This rod joins a cylinder's piston to its outer bearing eye. It pushes with 85 kN and pulls with 57 kN, 200 pieces a year.

The piston screws on with M27 × 2, and next to the thread has a 30 mm bore, 13 mm deep, that centres it. An O-ring, 26 × 2, with a 1.3 mm back-up ring on each side must seal inside that bore. The rod runs through a guide, a seal and a wiper, all for 40 mm. From the piston's outer face to the flat on the eye is 220 mm. The flat is 47 mm wide, and the eye is structural steel.

The gland slides on from the piston's end before the piston is fitted. In work the rod is exposed to concrete dust.

The rod is turned from C45, 255 mm long. Its 40 mm length is ground and hard chromed, since dust on a soft rod would score it and cut the seals.

The push goes through a square shoulder, 35 mm from the end, against the piston's face; the thread only has to pull. Behind the M27 thread is a 4 mm relief of 24 mm diameter. It is the weakest section, and the pull gives 57,000 / 452 = 126 N/mm² there.

A 29.9 mm spigot centres the piston. Its groove, 5.3 mm wide with a 26.8 mm root, holds the O-ring between its back-up rings. At the shoulder the rod tapers from 38 to 40 mm over 3 mm, so the gland's seals slide on without being cut.

At the eye's end the last 6 mm taper to 30 mm. That makes a weld groove all round, and the 40 mm rod stays within the 47 mm flat. C45 hardens beside a cold weld and can crack there, so the joint is preheated to about 250 °C and cools slowly under cover.

The model, in FreeCAD:

```python
"""Piston rod. z = 0 is its threaded end; the piston's face meets the shoulder at z = 35."""

import FreeCAD as App
import Part
from FreeCAD import Vector
from math import cos, radians, sin

LEAD_IN = 1.0  # chamfer at the spigot's start, and depth of the taper at the shoulder
HINGE_X, HINGE_Z = 200, 350
LEVER_R = 72
LEVER_ANGLE = 120
ROD_D = 40
EYE_FLAT = 30
CAP_LENGTH = 12
PISTON_LENGTH = 36
ROD_THREAD_D = 27
ROD_SPIGOT_D = 30
ROD_SPIGOT = 12
ROD_RELIEF = (4, 24)
ROD_GROOVE = (3, 5.3, 26.8)  # for O-ring 26 x 2 between two back-up rings
ROD_NECK, ROD_NECK_D = 6, 30
SPIGOT_PLAY = 0.1


def polar(radius, angle, about=(0, 0)):
    return about[0] + radius * cos(radians(angle)), about[1] + radius * sin(radians(angle))


UPPER_PIN = polar(LEVER_R, LEVER_ANGLE)
BASE_PIN_AT = (-HINGE_X - UPPER_PIN[0], HINGE_Z + UPPER_PIN[1])
RETRACTED = -2 * BASE_PIN_AT[0]
BARREL_FROM = EYE_FLAT
PISTON_FROM = BARREL_FROM + CAP_LENGTH
ROD_FROM = PISTON_FROM + 1
ROD_LENGTH = RETRACTED - EYE_FLAT - ROD_FROM
ROD_SHOULDER = PISTON_LENGTH - 1


def half_section(*points):
    """The half section of a turned piece from (diameter, z) points, ready to revolve about z."""
    corners = [Vector(d / 2, 0, z) for d, z in points]
    return Part.Face(Part.makePolygon(corners + corners[:1]))


def groove(start, width, root, face):
    return [(face, start), (root, start), (root, start + width), (face, start + width)]


spigot, spigot_from = ROD_SPIGOT_D - SPIGOT_PLAY, ROD_SHOULDER - ROD_SPIGOT
# the relief's last point is left out: its upper wall runs straight on into the spigot's end face
section = half_section(
    (0, 0), (ROD_THREAD_D - 3, 0), (ROD_THREAD_D, 1.5),
    *groove(spigot_from - ROD_RELIEF[0], *ROD_RELIEF, ROD_THREAD_D)[:-1],
    (spigot - 2 * LEAD_IN, spigot_from), (spigot, spigot_from + LEAD_IN),
    *groove(spigot_from + ROD_GROOVE[0], *ROD_GROOVE[1:], spigot),
    (spigot, ROD_SHOULDER), (ROD_D - 2 * LEAD_IN, ROD_SHOULDER), (ROD_D, ROD_SHOULDER + 3 * LEAD_IN),
    (ROD_D, ROD_LENGTH - ROD_NECK), (ROD_NECK_D, ROD_LENGTH), (0, ROD_LENGTH))

result = section.revolve(Vector(0, 0, 0), Vector(0, 0, 1), 360)
Part.show(result)
```
